Please design the housing for a robot's position-measuring board. It hangs on an upright steel bracket in a pit below a walk-on floor, so expect dust and the odd drip from above.

The board is 150 × 100 × 1.6 mm, with six M3 holes at 70 mm spacing in two rows 90 mm apart. It sits on 8 mm standoffs, and its plugs and leads need 20 mm above it. The bracket offers four M5 threads, 184 × 96 mm apart, centred on the board. A flat lid closes the side away from the bracket.

Four cables enter from above, parallel to the board, through M16 glands. The glands have 15 mm of thread and nuts 20 mm across flats. The box turns slowly with the robot and carries no load. We build six a year.

Six boxes a year suit milling from a block of 6061: one set-up for the open side, one for the back, and a jig for the gland holes.

The box is 200 × 140 × 45 mm. The end walls are 16 mm thick, so the four M5 screws run through them from the lid to the bracket. They hold lid and box at once and never enter the board's room. The long walls are 8 mm. That leaves 7 mm of each gland's thread inside for a nut, and the thread still ends 5 mm short of the board's edge.

The floor is 10 mm thick, tapped M3 for the standoffs. Above the board 25 mm stay free. The gland holes are 16.5 mm, 36 mm apart and 31 mm above the back, where the nuts clear both floor and lid. The pocket's 8 mm corners let a stout cutter reach its full 35 mm depth.

A 3 mm bead of neutral-cure silicone seals the lid. It is laid on the rim all round, inside the four screws, just before the lid goes on. The screws stand 184 mm apart along the top edge, and through a bare joint a drip that runs over that edge can creep to the board. Between the pocket and the screw holes the rim is still 5.25 mm wide, which is room for the bead. Whoever opens the box must slit the bead, clean the rim and lay a new one.

The part in build123d (millimetres):

```python
"""Resolver box, drawn lying on its back: z = 0 is the face on the bracket, and y points up once it hangs there."""

import math
from collections import namedtuple
from build123d import *

LEAD_IN = 0.8
PITCH = {3: 0.5, 4: 0.7, 5: 0.8, 6: 1, 8: 1.25, 10: 1.5, 12: 1.75, 16: 2, 20: 2.5}
CLEAR = {3: 3.4, 4: 4.5, 5: 5.5, 6: 6.6, 8: 9, 10: 11, 12: 13.5, 16: 17.5, 20: 22}
BOX = (200, 140, 45)
BOX_FLOOR = 10
X, Y, Z = Vector(1, 0, 0), Vector(0, 1, 0), Vector(0, 0, 1)
Holes = namedtuple("Holes", "points axis d depth kind through sink", defaults=("drill", True, 0))
Seat = namedtuple("Seat", "points axis d height cored mouth", defaults=(0, 0))
Slot = namedtuple("Slot", "mouth width length depth")


def across(axis):
    """The two directions square to a main axis."""
    return (Y, Z) if abs(axis.X) > 0.5 else (Z, X) if abs(axis.Y) > 0.5 else (X, Y)


def at(point, axis=Z, x_dir=None):
    return Location(Plane(Vector(point), x_dir or axis.cross(across(axis)[0]).cross(axis), axis))


def shifted(points, by):
    return [Vector(p) + by for p in points]


def clearance(points, axis, size, depth, sunk=False):
    return Holes(points, axis, CLEAR[size], depth, sink=2.24 * size if sunk else 0)


def tapped(points, axis, size, depth, through=False):
    return Holes(points, axis, size, depth, "tap", through)


def drill_depth(holes):
    """How deep the drill's full diameter goes: past the thread or the reamed length in a blind hole."""
    if holes.through or holes.kind == "drill":
        return holes.depth
    return holes.depth + (3 * PITCH[holes.d] if holes.kind == "tap" else 1)


def rounded(width, length, radius, centre=(0, 0)):
    with BuildSketch() as sketch:
        with Locations(centre):
            RectangleRounded(width, length, radius)
    return sketch.face()


def prism(face, start, end, plane=Plane.XY, taper=0, mode=Mode.ADD):
    extrude(plane.offset(start) * face, abs(end - start), dir=plane.z_dir * math.copysign(1, end - start), taper=taper, mode=mode)


def slot_section(slot, depth):
    with BuildSketch() as sketch:
        SlotOverall(slot.length, slot.width)
    return slot.mouth.offset(-depth) * sketch.face()


def machine(features):
    """Cuts seats, holes and slots into the part in hand."""
    cutters = []
    for f in features:
        if isinstance(f, Slot):
            extrude(slot_section(f, 0), -f.depth, mode=Mode.SUBTRACT)
            extrude(slot_section(f, LEAD_IN), LEAD_IN, taper=-45, mode=Mode.SUBTRACT)
            continue
        r = f.d / 2
        if isinstance(f, Seat):
            edge = [(r, 0), (r, f.mouth - LEAD_IN), (r + LEAD_IN + f.height - f.mouth, f.height)] if f.mouth else [(r, 0), (r, f.height)]
        else:
            edge = [(f.sink / 2, 0), (r, r - f.sink / 2), (r, -f.depth)] if f.sink else [(r, 0), (r, -f.depth)]
            if drill_depth(f) > f.depth:
                edge += [(core_size(f) / 2, -f.depth), (core_size(f) / 2, -drill_depth(f))]
        section = Face(Wire.make_polygon([(x, 0, z) for x, z in [(0, 0), *edge, (0, edge[-1][1])]]))
        cutter = Solid.revolve(section, 360, Axis.Z)
        cutters += [at(p, f.axis) * cutter for p in f.points]
    if cutters:
        add(cutters, mode=Mode.SUBTRACT)


def core_size(holes):
    """The drill that goes before a tap or a reamer."""
    if holes.kind == "tap":
        return round(holes.d - PITCH[holes.d] + 0.01, 1)
    return round(holes.d - (0 if holes.kind == "drill" else 0.2 if holes.d <= 13 else 0.5), 1)


BOX_SCREWS = [Vector(x, y, 0) for x in (-92, 92) for y in (-48, 48)]
BOARD_HOLES = [Vector(x, y, 0) for x in (-70, 0, 70) for y in (-45, 45)]
GLANDS = [Vector(x, BOX[1] / 2, 31) for x in (-54, -18, 18, 54)]
# The rim round the room takes a 3 mm bead of neutral-cure silicone under the lid, inside the screws.
BOX_ROOM = (BOX[0] - 32, BOX[1] - 16, 8)
RESOLVER_BOX_CUTS = [clearance(shifted(BOX_SCREWS, Z * BOX[2]), Z, 5, BOX[2]), tapped(BOARD_HOLES, -Z, 3, BOX_FLOOR, True),
                     Holes(GLANDS, Y, 16.5, 8)]

with BuildPart() as part:
    prism(rounded(*BOX[:2], 8), 0, BOX[2])
    prism(rounded(*BOX_ROOM), BOX_FLOOR, BOX[2], mode=Mode.SUBTRACT)
    machine(RESOLVER_BOX_CUTS)

result = part.part
```
